The rod of a forklift's lift cylinder pushes the carriage up through a 20 mm pin, held in two of these parts that stand 26 mm apart, face to face. Together they take up to 15 kN and pass it to the carriage's side plates, whose inner faces are 178.5 mm to each side of the pin's middle. Those side plates end 75 mm above the pin's axis. With the forks down, the end of the cylinder's 50 mm barrel, which is wider than the gap, comes to 46 mm below the axis. The wire of a height encoder rises vertically, 128 mm to one side, and needs an anchor for an M5 screw from below, in the middle of one part's thickness. Make 300 a year, all alike.

This is a short beam with the load in the middle, so a plain rectangle does: 357 mm long, 76 mm high, laser-cut from 15 mm S355 and welded between the side plates at both ends.

The barrel limits the height. With 38 mm below the pin, the lower edge stays 8 mm clear of it when the forks are down.

Each yoke takes 7.5 kN. Counted as a simple beam, that is 7.5 kN × 357 mm / 4 = 0.67 kN m. The section through the pin hole has 14,200 mm³, so it sees 47 MPa.

The pin hole is reamed through both after welding, which puts the two in line. The encoder's M5 thread goes into the lower edge, 10 mm deep, also after welding. Both yokes get it, though only one uses it, which keeps them alike.

CAD program (OpenSCAD, mm):

```openscad
// Yoke, drawn lying flat: from the pin's axis x runs across the truck and y up; z runs through the thickness.

$fn = 96;

EDGE_BREAK = 0.25;  // on all straight outside edges
FORK_SPAN = 685;
FORK_W = 170;
FORK_T = 6;
FORK_Y = (FORK_SPAN - FORK_W) / 2;
RIB_T = 20;
RIB_Y = FORK_W / 2 - FORK_T - RIB_T / 2;  // each side of a fork's middle
PLATE_Y = FORK_Y - RIB_Y;  // from the pin's middle to the middle of each side plate's thickness
PIN_D = 20;
LUG_T = 15;
YOKE_H = 76;
WIRE_Y = 128;
PITCH = 0.8;  // M5
eps = 0.01;

half = PLATE_Y - RIB_T / 2;
h = YOKE_H / 2;

// A blind thread along +z, with three pitches of core hole beyond it.
module tapped(d, pitch, depth) {
    translate([0, 0, -eps]) {
        cylinder(d = d, h = depth + eps);
        cylinder(d = d - pitch, h = depth + 3 * pitch + eps);
    }
}

// A centred block with chamfers on its square outside edges.
module broken_block(size, c) {
    hull() {
        cube(size - [0, 2 * c, 2 * c], center = true);
        cube(size - [2 * c, 0, 2 * c], center = true);
        cube(size - [2 * c, 2 * c, 0], center = true);
    }
}

difference() {
    translate([0, 0, LUG_T / 2])
        broken_block([2 * half, 2 * h, LUG_T], EDGE_BREAK);

    translate([0, 0, -eps])
        cylinder(d = PIN_D, h = LUG_T + 2 * eps);

    // holds the eye of the height encoder's wire
    translate([WIRE_Y, -h, LUG_T / 2])
        rotate([-90, 0, 0])
            tapped(5, PITCH, 10);
}
```
